The main chip of a rack switch gives off 14 W and must stay under 100 °C. Datum: centre of the thermal pad's top; air flows along y, z points up to the lid.

- Chip and pad are 35 x 35. The pad is 0.45 thick when pressed, at 3 W/mK.
- Air arrives at 40 °C and at least 0.5 m/s.
- Four 3 mm push pins hold the part to the board. Each has a coil spring 5.2 across, pressing down with about 9 N.
- The lid lies 19.5 above the datum and may not be touched.
- Lid supports and an air baffle limit the room to y −31 to +32 and x −88 to +96. The baffle's foot, a film 0.5 thick, is stuck under the lid from y −32 to −20.
- The board's parts around the chip lie below the datum.
- Needed: 20,000 a year.

From 40 to 100 °C there are 60 K for 14 W, or 4.3 K/W in all. The pad takes 0.12 K/W of that.

Straight fins along the air flow suit an extrusion, so I use aluminium 6063, sawn to 60 mm, drilled and black anodised. The base is 89.2 wide and 3 thick, and the total height of 18 leaves 1.5 under the lid and 1.0 under the baffle's foot.

Fins are 1.2 thick at 4.4 pitch. The gaps are 3.2 wide and 15 deep, an easy ratio to extrude. Nineteen fins give 19 x 2 x 15 x 60 = 34,200 mm². At 20 W/m²K that is 1.5 K/W, or about 20 K, which leaves room for the air's own warming.

One fin is left out on each side, 30.8 from the middle. These lanes are 7.6 wide and run the full length, so the springs sit on the base without any milling. Four 3.2 holes in the lanes, at y = ±24, take the pins.

The part in CadQuery (millimetres):

```python
"""Switch heat sink."""

import cadquery as cq

BLOCK_MID = 27.8
CHIPS = {"Switch": {"at": (BLOCK_MID, 112), "chip": 35, "fins": 21, "lane": 7},
         "Processor": {"at": (-102, 112), "chip": 23, "fins": 15, "lane": 5}}
SINK_BASE = 3
SINK_H = 18
SINK_L = 60
FIN_T = 1.2
FIN_PITCH = 4.4
PUSH_HOLE = 3.2
PUSH_INSET = 6


def push_pins(chip):
    """Four places in the lanes without a fin."""
    return [(i * chip["lane"] * FIN_PITCH, k * (SINK_L / 2 - PUSH_INSET)) for i in (-1, 1) for k in (-1, 1)]


def sink_section(chip):
    """Fins on a base; one is left out on each side, as a lane for the push pins."""
    half = chip["fins"] // 2
    return (
        cq.Sketch()
        .push([(0, SINK_BASE / 2)])
        .rect(2 * half * FIN_PITCH + FIN_T, SINK_BASE)
        .reset()
        .push([(i * FIN_PITCH, SINK_H / 2) for i in range(-half, half + 1) if abs(i) != chip["lane"]])
        .rect(FIN_T, SINK_H)
        .reset()
        .clean()
    )


switch = CHIPS["Switch"]
chip = switch

sink = (
    cq.Workplane("XZ")
    .workplane(offset=-SINK_L / 2)
    .placeSketch(sink_section(chip))
    .extrude(SINK_L)
    .copyWorkplane(cq.Workplane("XY"))
    .pushPoints(push_pins(chip))
    .circle(PUSH_HOLE / 2)
    .cutBlind(SINK_BASE)
)

result = sink
```
